An acrylic camera dome must be held on the front flange of an underwater housing, against the springback of a 3 mm O-ring squeezed by 0.7 mm; at 300 m the water itself presses the dome home. With the flange's front face and the dome's axis as datum, the dome has a rim 172 mm across and 5.4 mm thick, then a 160 mm wall with a 2 mm root radius, and the 196 mm flange offers seven M4 threads, 8 mm deep, at 91 mm radius, every 45 degrees except straight down. A battery guide below reaches up to 93 mm from the axis and 7 mm ahead of the flange, so that space must stay free; 40 a year, in sea water.

Forty rings a year are turned from 6061 tube, milled for screws and gap, and hard anodised against sea water.

The pocket is 5.4 mm deep, like the dome's rim. So that the ring always seats on the flange and can't crush the acrylic, the pocket must be turned to between 5.4 and 5.5 mm, and the rim to between 5.3 and 5.4 mm. At worst the dome then lifts 0.2 mm under the lip, and the O-ring keeps 0.5 mm of its squeeze there. A lip 4.1 mm thick reaches in to 82.5 mm radius and stays 0.5 mm clear of the root radius.

A full ring would reach 98 mm down and hit the battery guide. A gap 100 mm wide removes the bottom, and the remaining ends lie no lower than 85 mm. The dome's rim isn't held there, so its own stiffness must keep the seal squeezed until water pressure takes over.

Screw heads sink 3 mm into the 9.5 mm ring. An M4 x 14 then has 7.5 mm of thread in the flange.

The part in FreeCAD (millimetres):

```python
"""Dome ring."""

import math
import FreeCAD as App
import Part
from FreeCAD import Vector

RING_OD = 196
RING_ID = 165
RING_T = 9.5
RING_GAP = 100
BOLT_R = 91
RING_ANGLES = [-45 + 45 * k for k in range(7)]
DOME_FLANGE_R = 86
DOME_FLANGE_T = 5.4
CLEAR = {2: 2.2, 2.5: 2.9, 3: 3.4, 4: 4.5, 5: 5.5, 8: 8.5}


def polar(radius, angles):
    return [(radius * math.cos(math.radians(a)), radius * math.sin(math.radians(a))) for a in angles]


RING_SINK = 3
RING_PROFILE = [(DOME_FLANGE_R + 0.3, 0), (RING_OD / 2, 0), (RING_OD / 2, RING_T - 0.5), (RING_OD / 2 - 0.5, RING_T), (RING_ID / 2 + 0.5, RING_T),
                (RING_ID / 2, RING_T - 0.5), (RING_ID / 2, DOME_FLANGE_T), (DOME_FLANGE_R + 0.3, DOME_FLANGE_T)]

# The profile stands on the -Y side, so the seam of the revolution falls in the gap
points = [Vector(0, -r, z) for r, z in RING_PROFILE]
profile = Part.Face(Part.makePolygon(points + points[:1]))
ring = profile.revolve(Vector(0, 0, 0), Vector(0, 0, 1), 360)

gap = Part.makeBox(RING_GAP, RING_OD / 2, RING_T, Vector(-RING_GAP / 2, -RING_OD * 3 / 4, 0))
ring = ring.cut(gap)

for x, y in polar(BOLT_R, RING_ANGLES):
    hole = Part.makeCylinder(CLEAR[4] / 2, RING_T, Vector(x, y, 0))
    counterbore = Part.makeCylinder(3.75, RING_SINK, Vector(x, y, RING_T - RING_SINK))
    ring = ring.cut(hole).cut(counterbore)

result = ring.removeSplitter()
Part.show(result)
```
